Please design the plate that closes the bottom of each frame leg and takes its levelling foot.

The leg is a 100 x 100 mm square tube with 5 mm walls and 8 mm outer corner radii, welded to the plate's upper face. The levelling foot has an M16 stud on the leg's centre line. The stud must be able to rise at least 35 mm into the leg, and a locknut tightens against the plate's underside.

If the floor is uneven, two diagonal feet carry the whole machine, which puts 3.5 kN on one stud. Nothing should stick out beyond the leg, where people walk. The floor is often wet. Four go on each machine, 240 a year.

A thread for an M16 stud sets the thickness: 20 mm gives 1.25 diameters of engagement, with no separate nut to weld in. The hole goes right through, so the stud can rise into the hollow leg.

Between the tube's walls the plate spans 90 mm. The 3.5 kN load bends it with 3,500 x 90 / 4 = 79 N m. Across the hole 84 mm of width is left, so the stress is about 14 MPa.

The outline copies the leg, 100 x 100 mm with 8 mm corners, and leaves no edge to trip on. It is laser-cut from S235, which welds readily to the leg. The thread is tapped after welding, so heat and spatter cannot spoil it. The plate is painted with the frame.

The part in build123d (millimetres):

```python
"""Foot plate."""

from build123d import *

UP = (0, 0, 1)
DOWN = (0, 0, -1)
TUBE = 100
TUBE_R = 8
FOOT_PLATE_T = 20


def facing(point, way, x_dir=None):
    """The place at a point whose z looks that way."""
    return Plane(origin=point, x_dir=x_dir, z_dir=way).location


def boss(d, length, points, way=UP, mode=Mode.ADD):
    with Locations(*[facing(p, way) for p in points]):
        Cylinder(d / 2, length, align=(Align.CENTER, Align.CENTER, Align.MIN), mode=mode)


def drill(d, depth, points, way=DOWN):
    boss(d, depth, points, way, Mode.SUBTRACT)


def plate(plane, outline, t, r=2):
    with BuildSketch(plane) as blank:
        Polygon(*outline, align=None)
        fillet(blank.vertices(), r)
    extrude(blank.sketch, t, dir=plane.z_dir)


with BuildPart() as foot:
    plate(Plane.XY, [(-TUBE / 2, -TUBE / 2), (TUBE / 2, -TUBE / 2), (TUBE / 2, TUBE / 2), (-TUBE / 2, TUBE / 2)], FOOT_PLATE_T, TUBE_R)
    drill(16, FOOT_PLATE_T, [(0, 0, FOOT_PLATE_T)])

result = foot.part
```
